A 13.2 kg spraying drone stands on two parallel runners; 120 are made a year. With zero at the runner's middle, bonded sleeves of 16.25 mm bore and 30 mm length sit at ±71 mm for the legs and at ±185 mm for the cross ties. Bought rubber ball caps for 16 mm tube cover the last 22 mm of each end and are the first to touch the ground. The footing must be at least 500 mm long. A landing at twice the aircraft's weight puts 65 N upward on each end, or 130 N on one end of each runner where the ground is uneven. The runner lies in wet grass, and should be light and cheap.

Sleeves and caps set the outside at 16 mm, so length, wall and material are left to choose. I saw 550 mm from roll-wrapped carbon tube with a 1 mm wall, and keep the cut wet to bind the harmful dust. It needs no holes, since everything on it is bonded or pushed on.

The length gives 10 % more footing than asked, and leaves 53 mm of bare tube between the outer sleeve and the cap. More length would raise the bending. With 65 N at each end and the legs at 71 mm, the moment between the legs is 65 N × 204 mm = 13 N·m. The section modulus is 166 mm³, so the stress is about 80 MPa. With 130 N on one end, on uneven ground, it doubles to 160 MPa. Phenolic laminate tube of the same size would be cheaper, but it bears only roughly 100 MPa: a thin margin on even ground, and on uneven ground it would break. The carbon tube bears some 400 MPa or more in bending, 2.5 times what the uneven landing asks, at a higher price. The runner weighs about 40 g.

The model, in CadQuery:

```python
"""Skid, of roll-wrapped carbon tube. It runs along z from one end at 0; the runner's middle, the brief's zero, is at z = 275."""

import cadquery as cq

TUBE_WALL = 1
SKID_D = 16
SKID_L = 550


def make_tube(d, wall, length):
    """A cut length along z."""
    return cq.Workplane("XY").circle(d / 2).circle(d / 2 - wall).extrude(length)


result = make_tube(SKID_D, TUBE_WALL, SKID_L)
```
